- Behind a portal beam, an energy chain 41 mm wide and 35 mm high rolls out on a level run to 2,380 mm left of its fixed end. From that end its cable goes on to 2,400 mm on the right, tied down. Both need a bed.
- Supports: six steel brackets, 8 mm thick, at 600, 1,050 and 2,250 mm either side of the fixed end.
- The chain's fixed link takes two M6 screws, 22 mm apart across the run.
- A moving arm passes 36 mm from the run's centre line, on the side away from the beam.
- Chain, cable and bed weigh under 3 kg a metre.
- Dry hall. The bed for 60 cells a year.

The bed has to be about 4.8 m long, and the brackets fall into three pairs 1,200 mm apart. Three equal trays of 1,650 mm, each on its own pair, cover 4,950 mm and fit an ordinary press brake.

A flat strip of 1.5 mm sheet would sag like a ribbon over 1,200 mm. Two walls turned up to 25 mm raise its stiffness about 600 times, and the sag falls to some 0.4 mm. They also keep the chain on its path: 50.5 mm inside leaves almost 5 mm on each side of it. At 53.5 mm outside, the tray stays 9 mm clear of the moving arm.

DC01 bends cleanly at 2.25 mm inside radius and welds to the brackets. Every tray has the two 6.6 mm holes at its middle, though only the centre one uses them, so one blank serves all 180 a year. Edges are broken 0.25 mm, which spares chain and cable, and the trays are painted after welding.

CAD program (CadQuery, mm):

```python
"""Chain tray."""

import cadquery as cq

SHEET_BREAK = 0.25  # cut edges that a hand meets are broken at the bench, before the coat
CLEAR = {3: 3.4, 4: 4.5, 5: 5.5, 6: 6.6, 8: 9, 10: 11, 12: 13.5, 16: 17.5, 20: 22}
CHAIN_SPOTS = [(0, 11), (0, -11)]
TRAY_LENGTH = 1650
TRAY_WIDE = 52  # between the middle lines of the sides
TRAY_T = 1.5
TRAY_HIGH = 25
BEND = 1.5 * TRAY_T  # inside radius

inside = (
    cq.Workplane("XY", origin=(0, 0, TRAY_T))
    .box(TRAY_LENGTH, TRAY_WIDE - TRAY_T, TRAY_HIGH - TRAY_T, centered=(True, True, False))
    .edges("|X and <Z")
    .fillet(BEND)
)

piece = (
    cq.Workplane("XY")
    .box(TRAY_LENGTH, TRAY_WIDE + TRAY_T, TRAY_HIGH, centered=(True, True, False))
    .edges("|X and <Z")
    .fillet(BEND + TRAY_T)
    .cut(inside)
)

# both ends all round, and the top edges of the sides
piece = piece.edges("<X or >X or >Z").chamfer(SHEET_BREAK)

holes = (
    cq.Workplane("XY", origin=(0, 0, -1))
    .pushPoints(CHAIN_SPOTS)
    .circle(CLEAR[6] / 2)
    .extrude(TRAY_T + 2)
)

result = piece.cut(holes)
```
